Under a hanging sprayer's flat roof, one member takes the trolley's pull to end walls with inner faces at x = 1.2 and 398.8 mm; y counts from the rail's plane. Passing through it are M8 bolts at (171,0), (191,0), (369,0), (389,0) and (123,−120), M6 eyes at x 22 and 378, y ±118, M5 screws at (385,54) and (385,98), a 62 mm motor opening at (305,−70) and M12 glands at (120,−45), (215,98), (255,98), (295,98), (362,65), (362,87) and (364,36); roof fittings screw into it with M4 at x 195 and 315, y ±126, and M6 at x 215 and 295, y 65. Spreaders welded below bring up to 1,530 N at x 379 and 81 N m of bending at x 181; the air carries pesticide, a nut at y −147 limits the width, and 200 are needed yearly.

The bending decides the section. A flat 2 mm sheet 274 mm wide has a section modulus of 183 mm³, so 81 N m gives 443 MPa, above the yield of about 210 MPa. Folding both long edges down 22 mm makes a channel with about 576 mm³, and the stress falls to 141 MPa.

I laser-cut it from stainless 304, which can be welded to the cabinet and stands the vapour, and fold it twice. At 397.6 mm long it meets both end walls. The 274 mm width takes in the outermost M4 screws and stays clear of the nut at y −147.

Holes for roof fittings are sized for clinch nuts, 5.4 mm for M4 and 8.7 mm for M6, so these screws need no nut held inside. Gland holes are 12.8 mm, which leaves play for the welding jig. Two windows, 64 x 220 and 96 x 76 mm, save weight between the fittings; almost 10 mm of metal remains beside the motor opening.

The model, in CadQuery:

```python
"""Load frame. Channel under the roof that takes the trolley's bolts to the end walls."""

import cadquery as cq

SKIN = 1.2
PLATE = 2
SEAM = 0.3
CLEAR = {3: 3.4, 4: 4.5, 5: 5.5, 6: 6.6, 8: 9}
CLINCH = {4: (5.4, 7.9, 2), 6: (8.7, 11, 4)}  # shank, body, height
GLAND_HOLE = 12.2
CAB_L = 400
CAB_H = 376
LOAD_HALF, LOAD_DEPTH = 137, 22
LOAD_WINDOWS = [(70, 0, 64, 220), (264, 8, 96, 76)]  # x, y, length, width
CEILING = CAB_H - SKIN - PLATE
EYES = [(CAB_L / 2 + a * 178, b * 118) for a in (-1, 1) for b in (-1, 1)]
LEVEL_GLAND = (364, 36)
TROLLEY_X = 280
CHEEK_HALF = 120
FOOT_W = 42
FOOT_PITCH = 20
FOOT_X = CHEEK_HALF - FOOT_W / 2
HOOD_X = 255
HOOD_SCREW_X = 60
HOOD_SCREW_Y = 126
WORM_OFFSET = 25
MOTOR_Y = 70
MOTOR_HOLE = 62
SENSOR_BOLT = (40, 65)
HOOD_GLAND_X = 40
HOOD_GLAND_Y = 98
BLOCK_X = 385
BLOCK_Y = 76
BLOCK_BOLT_Y = 22
CONTACT_Y = 11
CHARGE_GLAND_X = 362
POST = (123, -120)
ODO_GLAND = (120, -45)
WINDOW_R = 16


def corners(x, y):
    return [(a * x, b * y) for a in (-1, 1) for b in (-1, 1)]


FOOT_HOLES = [(a * FOOT_PITCH / 2, 0) for a in (-1, 1)]
FOOT_BOLTS = [(TROLLEY_X + a * FOOT_X + x, y) for a in (-1, 1) for x, y in FOOT_HOLES]
HOOD_BOLTS = [(HOOD_X + x, y) for x, y in corners(HOOD_SCREW_X, HOOD_SCREW_Y)]
SENSOR_BOLTS = [(HOOD_X + a * SENSOR_BOLT[0], SENSOR_BOLT[1]) for a in (-1, 1)]
BLOCK_BOLTS = [(BLOCK_X, BLOCK_Y + a * BLOCK_BOLT_Y) for a in (-1, 1)]
HOOD_GLANDS = [(HOOD_X + a * HOOD_GLAND_X, HOOD_GLAND_Y) for a in (-1, 0, 1)]
CHARGE_GLANDS = [(CHARGE_GLAND_X, BLOCK_Y + a * CONTACT_Y) for a in (-1, 1)]
ROOF_GLANDS = [ODO_GLAND, *HOOD_GLANDS, *CHARGE_GLANDS, LEVEL_GLAND]
MOTOR_AT = (TROLLEY_X + WORM_OFFSET, -MOTOR_Y)
ROOF_HOLES = [(CLEAR[8], FOOT_BOLTS + [POST]), (CLEAR[6], EYES), (CLEAR[5], BLOCK_BOLTS), (MOTOR_HOLE, [MOTOR_AT])]


def block(half, height, radius):
    """Full-length block with its two long top edges rounded."""
    return (
        cq.Workplane("XY", origin=(SKIN, 0, top - LOAD_DEPTH))
        .box(CAB_L - 2 * SKIN, 2 * half, height, centered=(False, True, False))
        .edges("|X and >Z")
        .fillet(radius)
    )


top = CAB_H - SKIN
frame = block(LOAD_HALF, LOAD_DEPTH, 2 * PLATE).cut(block(LOAD_HALF - PLATE, LOAD_DEPTH - PLATE, PLATE))

frame = frame.copyWorkplane(cq.Workplane("XY", origin=(0, 0, top)))
for d, at in ROOF_HOLES + [(CLINCH[4][0], HOOD_BOLTS), (CLINCH[6][0], SENSOR_BOLTS)]:
    frame = frame.pushPoints(at).hole(d, PLATE)
frame = frame.pushPoints(ROOF_GLANDS).hole(GLAND_HOLE + 2 * SEAM, PLATE)  # play for the welding jig

for x, y, length, width in LOAD_WINDOWS:
    window = (
        cq.Workplane("XY", origin=(x, y, CEILING))
        .box(length, width, PLATE, centered=(True, True, False))
        .edges("|Z")
        .fillet(WINDOW_R)
    )
    frame = frame.cut(window)

result = frame
```
